- Four of these hold a motor's two end brackets against the tube between them.
- Datum: the seat under the head, in the front bracket.
- Front bracket: 5.5 mm hole in a counterbore 10 across and 4.5 deep. Nothing may stand out of it, as the machine's face lies on top.
- Rear bracket, aluminium: its face is 175.5 from the datum, with an M5 hole threaded 12.5 deep.
- The tube's surface runs 4.5 mm from the bolt's axis.
- Clamp load 3 kN each, which must survive paint settling under the joints.
- Driven from the front, inside the counterbore.
- Oil splash, up to about 90 °C.
- 24,000 a year.

At 24,000 a year a long, plain bolt is headed from wire and its thread is rolled, with almost no waste. 23MnB4 tempers to class 8.8.

The length is 186 mm, so 10.5 mm of thread, about two diameters, engage the aluminium and stop 2 mm short of the threaded depth. The thread is 18 mm long, so its run-out stays outside the hole.

The shank keeps the 4.48 mm of the rolling blank. At 3 kN it carries 190 MPa and stretches by about 0.16 mm, so 0.03 mm of settling costs only about a fifth of the clamp load.

A socket would not fit round a head in a 10 mm counterbore, so the head is 8.5 mm across with a cross recess 2.2 mm deep. At 3.5 mm high it lies 1 mm below the machine's face.

The model, in CadQuery:

```python
"""Tie bolt."""

import cadquery as cq

LEAD_IN = 0.5
TIE_LENGTH, TIE_SHANK, TIE_THREAD, TIE_HEAD_D, TIE_HEAD_H, TIE_HEAD_R = 186, 4.48, 18, 8.5, 3.5, 2  # the shank is the M5 rolling blank
TIE_CROSS = (4.4, 1.1, 2.2)  # recess: span, width, depth

span, width, depth = TIE_CROSS
bolt = (
    cq.Workplane("XZ")
    .moveTo(0, TIE_HEAD_H)
    .lineTo(TIE_HEAD_D / 2 - TIE_HEAD_R, TIE_HEAD_H)
    .tangentArcPoint((TIE_HEAD_D / 2, TIE_HEAD_H - TIE_HEAD_R), relative=False)
    .lineTo(TIE_HEAD_D / 2, 0)
    .lineTo(TIE_SHANK / 2, 0)
    .lineTo(TIE_SHANK / 2, TIE_THREAD - TIE_LENGTH)
    .lineTo(2.5, TIE_THREAD - TIE_LENGTH)
    .lineTo(2.5, LEAD_IN - TIE_LENGTH)
    .lineTo(2.5 - LEAD_IN, -TIE_LENGTH)
    .lineTo(0, -TIE_LENGTH)
    .close()
    .revolve(360, (0, 0), (0, 1))
)

top = cq.Workplane("XY", origin=(0, 0, TIE_HEAD_H))
recess = top.rect(span, width).extrude(-depth).union(top.rect(width, span).extrude(-depth))

result = bolt.cut(recess)
```
